Two endless tracks move a pool robot over tile, concrete and liner, and up the walls. Take z outward from the chassis' side, with radii from the wheel axles.

Each track runs round two equal wheels, 195 mm apart. A wheel's rim has a radius of 67.4 mm from z 6 to 32. On it stand 35 ribs, 2.8 mm wide at the tip, which reach a radius of 71.5 mm. A cover of radius 69 mm closes each wheel from z 39.5 outward. The hull reaches out to z 3.5. The ground lies 80 mm below the axles. There is no tensioner. A stalled motor puts 6 N m on the driving wheel. The robot also turns on the spot, which drags the tracks sideways. Chlorinated water at 5 to 35 °C, sun between runs. 60,000 a year.

With no tensioner, the track must hold itself tight, so it is elastic and moulded short. TPE is injection moulded as a closed loop with no joint. Its straight runs are 193 mm, not 195, and the wheel ribs lift the band by half a millimetre. Together that stretches it by 7 mm, or 0.85 %.

The band is 38 mm wide and 3 mm thick. A stall pulls 6 N m / 72.4 mm = 83 N, which is 0.7 MPa in the band.

Sixty-five teeth inside drop between the wheel's ribs, so the drive does not rely on friction. Outside the rim, between z 32.8 and 38.5, the teeth reach in to 63.5 mm. There they run between rim and cover and stop the track from walking off in a turn.

Sixty-five cleats, 6 mm high and tapered, give the grip and reach the 80 mm radius.

The part in FreeCAD (millimetres):

```python
"""Track, drawn as moulded, before it is stretched. The origin lies midway between the wheel axles, with z = 0 on the chassis' side; each end is centred 1 mm within its axle."""

import math
import FreeCAD as App
import Part
from FreeCAD import Vector

AXLE_Z = 80
PITCH, RUN_PITCHES, WHEEL_RIBS = 13, 15, 35
WHEEL_Y, PITCH_R = PITCH * RUN_PITCHES / 2, PITCH * WHEEL_RIBS / (2 * math.pi)
TRACK_Z, TRACK_W = 4.5, 38
BAND_IN, BAND_OUT, TOOTH_R, GUIDE_R = 71, 74, 67.7, 63.5  # radii as moulded, half a millimetre more on a wheel's ribs; the cleats reach AXLE_Z
RIM_Z = (6, 32)
TRACK_RUN = 2 * WHEEL_Y - 2
COVER_Z = 39.5


def prism(corners, z0, z1):
    """An outline drawn from z0 to z1."""
    points = [Vector(x, y, z0) for x, y in corners]
    return Part.Face(Part.makePolygon(points + points[:1])).extrude(Vector(0, 0, z1 - z0))


def slot(radius, z0, z1):
    """A slot as long as the track's run between its end centres, drawn from z0 to z1."""
    x = TRACK_RUN / 2
    a, b = Vector(-x, radius, z0), Vector(x, radius, z0)
    c, d = Vector(x, -radius, z0), Vector(-x, -radius, z0)
    wire = Part.Wire([
        Part.LineSegment(a, b).toShape(),
        Part.Arc(b, Vector(x + radius, 0, z0), c).toShape(),
        Part.LineSegment(c, d).toShape(),
        Part.Arc(d, Vector(-x - radius, 0, z0), a).toShape(),
    ])
    return Part.Face(wire).extrude(Vector(0, 0, z1 - z0))


def on_track(s):
    """The place s along the track from the top of its -x wheel; y points outward, and the origin lies a wheel's radius within."""
    lap, s = divmod(s, TRACK_RUN + math.pi * PITCH_R)
    axis = Vector(0, 0, 1)
    half = App.Placement(Vector(0, 0, 0), App.Rotation(axis, 180 * lap))
    angle = -math.degrees(max(s - TRACK_RUN, 0) / PITCH_R)
    return half * App.Placement(Vector(min(s, TRACK_RUN) - TRACK_RUN / 2, 0, 0), App.Rotation(axis, angle))


z0, z1, links = TRACK_Z, TRACK_Z + TRACK_W, 2 * RUN_PITCHES + WHEEL_RIBS
free_pitch = 2 * (TRACK_RUN + math.pi * PITCH_R) / links

cleat = prism([(-1.7, BAND_OUT - 1), (1.7, BAND_OUT - 1), (0.9, AXLE_Z), (-0.9, AXLE_Z)], z0, z1)
tips = [e for e in cleat.Edges if e.CenterOfMass.y > AXLE_Z - 0.01 and e.Length < 2]
cleat = cleat.makeFillet(3.5, tips)

tooth = prism([(-4.1, BAND_IN + 1), (4.1, BAND_IN + 1), (3.2, TOOTH_R), (-3.2, TOOTH_R)], z0, RIM_Z[1] + 0.8)
guide = prism([(-4.1, BAND_IN + 1), (4.1, BAND_IN + 1), (3.2, TOOTH_R), (2, GUIDE_R), (-2, GUIDE_R), (-3.2, TOOTH_R)], RIM_Z[1] + 0.8, COVER_Z - 1)
link = [cleat.Solids[0], tooth.fuse(guide).removeSplitter().Solids[0]]

track = slot(BAND_OUT, z0, z1).cut(slot(BAND_IN, z0, z1))
track = track.multiFuse([part.transformed(on_track(free_pitch * k).toMatrix()) for k in range(links) for part in link])

result = track.removeSplitter()
Part.show(result)
```
